A swivelling workhead of 30 kg, holding cutters up to 25 kg some 200 mm off its pivot, needs a foot that clamps anywhere along a grinder's table. Measured from the slot's centre line and the table's top, the slot is 14 mm wide and takes M12 T-nuts 22 mm square, and the table's face runs from 72 mm in front to 63 mm behind. Two hooked jaws bear on the foot's front, 78 mm ahead of the slot, on M8 studs 7 mm up that enter 20 mm. On top, 20 mm above the table, turns a 124 mm disc with a 5 degree scale, a spigot 50 mm wide and 5.5 mm long, and a central M12 screw whose tip ends level with the table; 200 a year.

The overhung cutter brings 250 N x 0.2 m = 50 N m, so the foot has to be broad and flat rather than strong. Cast iron gives a solid plate with rounded edges straight from the sand; apart from its holes, only the sole, front, top and tenon are machined.

The plate is 184 x 146 x 20 mm. Two M12 screws stand 74 mm left and 78 mm right of the pivot, which keeps their heads at least 3 mm clear of the turning disc. A tenon 13.94 mm wide aligns the foot with the slot. It is 130 mm long and stops where the T-nuts begin, with a gap in the middle so that the pivot thread can be tapped right through.

The spigot's recess is 6 mm deep, half a millimetre more than the spigot, so the disc rests on its face. An index line is engraved just outside the disc.

The model, in build123d:

```python
"""Workhead base."""

from collections import namedtuple
from build123d import *

RIGHT = (1, 0, 0)
BACK = (0, 1, 0)
UP = (0, 0, 1)
DOWN = (0, 0, -1)
HERE = Location()
CUT = Mode.SUBTRACT
STANDING = (Align.CENTER, Align.CENTER, Align.MIN)
PLAY = 0.06  # running fits, off the shaft
DRAFT = 2
SKIN = 2  # stock on the machined faces of small castings
TICK_CUTTER = 1
TICK_DEPTH = 0.12
LINE_LENGTH = 6
Screws = namedtuple("Screws", "kind d length grip way seats")
CAP = "ISO4762"
HEX = "ISO4017"
GRUB = "ISO4026"
CLEARANCE = {4: 4.5, 5: 5.5, 6: 6.6, 8: 9, 10: 11, 12: 13.5}
CAP_HEAD = {4: 7, 5: 8.5, 6: 10, 8: 13, 10: 16, 12: 18}


def facing(point, way, across=None):
    """The place at a point whose z looks along way."""
    return Plane(point, x_dir=across or (BACK if abs(way[0]) > 0.9 else RIGHT), z_dir=way).location


WORK_Y = 80
TABLE_TOP = 956
UPPER_HIGH = 56
FACE_Z = TABLE_TOP + UPPER_HIGH
FOOT_FRONT = -78
FOOT_BACK = 68
FOOT_THICK = 20
JAW_Z = 7
WORKHEAD, LEFT_STOCK, RIGHT_STOCK = (Pos(x, WORK_Y, FACE_Z) for x in (-336, 48, 250))
Foot = namedtuple("Foot", "place ends tenon bolts jaws")
FEET = [Foot(WORKHEAD, (-88, 96), (-63, 67), (-74, 78), (-63, 74)), Foot(LEFT_STOCK, (-49, 49), (-24, 42), (-35,), (-12,)),
        Foot(RIGHT_STOCK, (-66, 63), (-41, 56), (-52,), (-5,))]
TENON = 9
FOOT_SCREW = Screws(CAP, 12, 30, 15, UP, [(0, 0, 10)])
TURNTABLE_D = 124
TURNTABLE_TOP = 38
SWIVEL_INDEX = facing((0, -TURNTABLE_D / 2 - 2, FOOT_THICK), UP, BACK)
WORK_PIVOT_SCREW = Screws(HEX, 12, 40, 26, UP, [(0, 0, TURNTABLE_TOP + 2)])


def ends(size):
    return (-size, size) if isinstance(size, (int, float)) else sorted(size)


def block(xs, ys, zs, mode=Mode.ADD, r=0, along=Axis.Z):
    """A block between limits (one number: that far each way), its edges along one axis rounded."""
    limits = [ends(size) for size in (xs, ys, zs)]
    with BuildPart() as feature:
        with Locations(tuple(sum(pair) / 2 for pair in limits)):
            Box(*(high - low for low, high in limits))
        if r:
            fillet(feature.edges().filter_by(along), r)
    add(feature.part, mode=mode)


def drafted(xs, ys, root, tip, r, mode=Mode.ADD, edge=0):
    """A cast pad or pocket that narrows from the height root to the height tip, where its edge is rounded."""
    (x0, x1), (y0, y1) = ends(xs), ends(ys)
    with BuildPart() as feature:
        with BuildSketch(Plane(((x0 + x1) / 2, (y0 + y1) / 2, root), x_dir=RIGHT, z_dir=UP if tip > root else DOWN)):
            RectangleRounded(x1 - x0, y1 - y0, r)
        extrude(amount=abs(tip - root), taper=DRAFT)
        if edge:
            fillet(feature.edges().group_by(Axis.Z)[-(tip > root)], edge)
    add(feature.part, mode=mode)


def rod(d, start, way, length, mode=Mode.ADD):
    with Locations(Plane(start, z_dir=way).location):
        Cylinder(d / 2, length, align=STANDING, mode=mode)


def slab(sketch, zs, mode=Mode.ADD, at=HERE, draft=0):
    """A sketch drawn out between two heights."""
    low, high = ends(zs)
    with BuildPart() as feature:
        extrude(sketch, high - low, dir=UP, taper=draft)
    add(at * Pos(0, 0, low) * feature.part, mode=mode)


def sharp_edges(piece, where, inside):
    """The inside or the outside corners of a piece; where picks them by their middles."""
    sides = {}
    for face in piece.faces():
        for edge in face.edges().filter_by(lambda edge: where(edge @ 0.5)):
            sides.setdefault(edge, []).append(face.normal_at(edge @ 0.5))
    return [edge for edge, normals in sides.items()
            if normals[0].get_angle(normals[-1]) > 25 and piece.solid().is_inside(edge @ 0.5 + (normals[0] - normals[-1]).normalized() / 5) == inside]


def blend(casting, r, where=lambda middle: True):
    """Rounds the inside corners of a casting."""
    fillet(sharp_edges(casting, where, inside=True), r)


def spun(corners, mode=Mode.ADD, at=HERE, r=0):
    """A section of (diameter, z) turned about z."""
    with BuildPart() as feature:
        with BuildSketch(Plane.XZ) as section:
            Polygon(*[(d / 2, z) for d, z in corners], align=None)
            if r:
                fillet([v for v in section.vertices() if v.X > 0], r)
        revolve(axis=Axis.Z)
    add(at * feature.part, mode=mode)


def steps(start, *lengths, mode=Mode.ADD, at=HERE, lead=0):
    """A stepped shaft or bore along z from start: (diameter, up to z), ...; lead chamfers both ends."""
    corners = []
    for d, end in lengths:
        corners += [(d, start), (d, end)]
        start = end
    (d0, z0), (d1, z1) = corners[0], corners[-1]
    if lead:
        corners = [(d0 - 2 * lead, z0), (d0, z0 + lead), *corners[1:-1], (d1, z1 - lead), (d1 - 2 * lead, z1)]
    spun([(0, z0), *corners, (0, z1)], mode, at)


def bore(start, *lengths, at=HERE):
    steps(start, *lengths, mode=CUT, at=at)


def slot(length, width, zs, at, mode=CUT):
    with BuildSketch() as outline:
        SlotOverall(length, width)
    slab(outline.sketch, zs, mode, at)


def engraved(*lines):
    """Index and scale lines on a face, along the x of each place."""
    with Locations(*lines):
        slot(LINE_LENGTH, TICK_CUTTER, TICK_DEPTH, HERE)


def places(screws, *frames):
    return [frame * facing(seat, screws.way) for frame in frames or [HERE] for seat in screws.seats]


def clearance(screws, *frames, sink=0):
    """Clearance holes under the heads, and counterbores over them."""
    with Locations(*places(screws, *frames)):
        bore(-screws.grip, (CLEARANCE[screws.d], 0), *([(CAP_HEAD[screws.d] + 1.5, sink)] if sink else []))


def tapped(screws, *frames):
    with Locations(*places(screws, *frames)):
        bore(-screws.length - screws.d / 2, (screws.d, screws.d if screws.kind == GRUB else -screws.grip))


def foot_faces(foot):
    """The sole that workhead and tailstocks share, with its tenon for the T-slot 14."""
    block(200, 100, (-20, 0), CUT)
    block(200, (-100, FOOT_FRONT), (0, 2 * FOOT_THICK), CUT)
    block(foot.tenon, 7 - PLAY / 2, (-TENON, 0))
    clearance(FOOT_SCREW, *[Pos(x, 0, 0) for x in foot.bolts], sink=30)
    for x in foot.jaws:
        rod(8, (x, FOOT_FRONT, JAW_Z), BACK, 24, CUT)


def workhead_base_casting():
    with BuildPart() as base:
        drafted(FEET[0].ends, (FOOT_FRONT - SKIN - 1, FOOT_BACK), -SKIN, FOOT_THICK + SKIN, 9, edge=6)
        drafted(72, 10, -SKIN, -TENON - SKIN, 3)
        blend(base, 3)
    return base.part


with BuildPart() as base:
    add(workhead_base_casting())
    foot_faces(FEET[0])
    bore(FOOT_THICK - 6, (50, FOOT_THICK), (300, FOOT_THICK + SKIN))
    engraved(SWIVEL_INDEX)
    block(10, 8, (-TENON, 0), CUT)
    tapped(WORK_PIVOT_SCREW)

result = base.part
```
